Please design the insulation under the heated chamber of a laboratory oven. The chamber's floor reaches 250 °C in use, and the heaters on its underside reach 380 °C in a fault.

Depths are from the cabinet's front, drops from the chamber's underside. The front frame ends at depth 2. Three steel hoops, 4 mm thick, start at depths 24, 111 and 198 and drop 25 mm. Heater studs drop 10 mm and need still air round them. The side insulation stands 325 mm apart. The back insulation is 30 mm thick, starts at depth 297.5, drops 14 mm, and needs its lower edge held both ways.

There is 50 mm of room under the chamber, and 380 mm of depth. Steel bands round the whole pack press your piece up against the hoops; it carries nothing else. 1,000 a year.

The insulation must stand 380 °C and find its own place, so I choose rigid board of alkaline earth silicate fibre, 30 mm thick, over blanket that would have to be packed round the hoops.

Its top face lies 10 mm under the chamber, level with the studs' ends. Three grooves, 6 mm wide and 15 mm deep, take the hoops. Their floors rest on the hoops' edges, which sets the air gap without spacers, and 1 mm on each side allows for welding errors. Half the board's thickness remains below.

A wider groove, 31 mm by 5 mm deep, houses the back insulation's edge. The board runs on 10 mm behind it, to depth 337.5, so that the groove has a rear wall.

The board is 325 x 335 mm. All grooves are cut from one face and run right across, so the router enters and leaves outside the board and no corner needs squaring.

Routing makes dust, and that of ordinary refractory ceramic fibre is classed as a carcinogen. Alkaline earth silicate fibre is not so classed, and also stands far more than 380 °C. Its dust still irritates skin, eyes and lungs, so the board is routed under dust extraction.

The part in OpenSCAD (millimetres):

```openscad
// Floor insulation.

$fn = 96;

FRAME_T = 2;
ROOM_W = 300;
ROOM_D = 300;
WALL = 2.5;
PLATE_T = 4;
RIM_Y = -15;
BACK_Y = RIM_Y + ROOM_D;
SIDE_X = ROOM_W / 2 + WALL;
RIB_H = 25;
RIB_PITCH = 87;
RIB_Y = [for (k = [3, 2, 1]) BACK_Y - k * RIB_PITCH];
BOARD_T = 30;    // insulation: alkaline earth silicate fibre board, routed under dust extraction
BOARD_GAP = 10;  // still air between the chamber and the board, for the heater studs
BOARD_X = SIDE_X + BOARD_GAP;
BACK_BOARD_Y = BACK_Y + WALL + BOARD_GAP;
BOARD_FRONT = FRAME_T + 0.5;
PACK_Y = BACK_BOARD_Y + BOARD_T + 10;
GROOVE_W = 6;    // grooves for ribs
HOUSING = 5;     // depth of the back board's housing
RUN_OUT = 12;
eps = 0.01;

// A groove across the whole board, open at the top and at both ends.
module groove(y0, y1, depth) {
    translate([-BOARD_X - RUN_OUT, y0, -depth])
        cube([2 * (BOARD_X + RUN_OUT), y1 - y0, depth + eps]);
}

// A wall's board seats on the ribs, and houses the back board's edge.
module wall_grooves() {
    for (y = RIB_Y)
        groove(y + (PLATE_T - GROOVE_W) / 2, y + (PLATE_T + GROOVE_W) / 2, RIB_H - BOARD_GAP);
    groove(BACK_BOARD_Y - 1, BACK_BOARD_Y + BOARD_T, HOUSING);
}

// The face toward the chamber is on z = 0.
module floor_board() {
    difference() {
        translate([-BOARD_X, BOARD_FRONT, -BOARD_T])
            cube([2 * BOARD_X, PACK_Y - BOARD_FRONT, BOARD_T]);
        wall_grooves();
    }
}

floor_board();
```
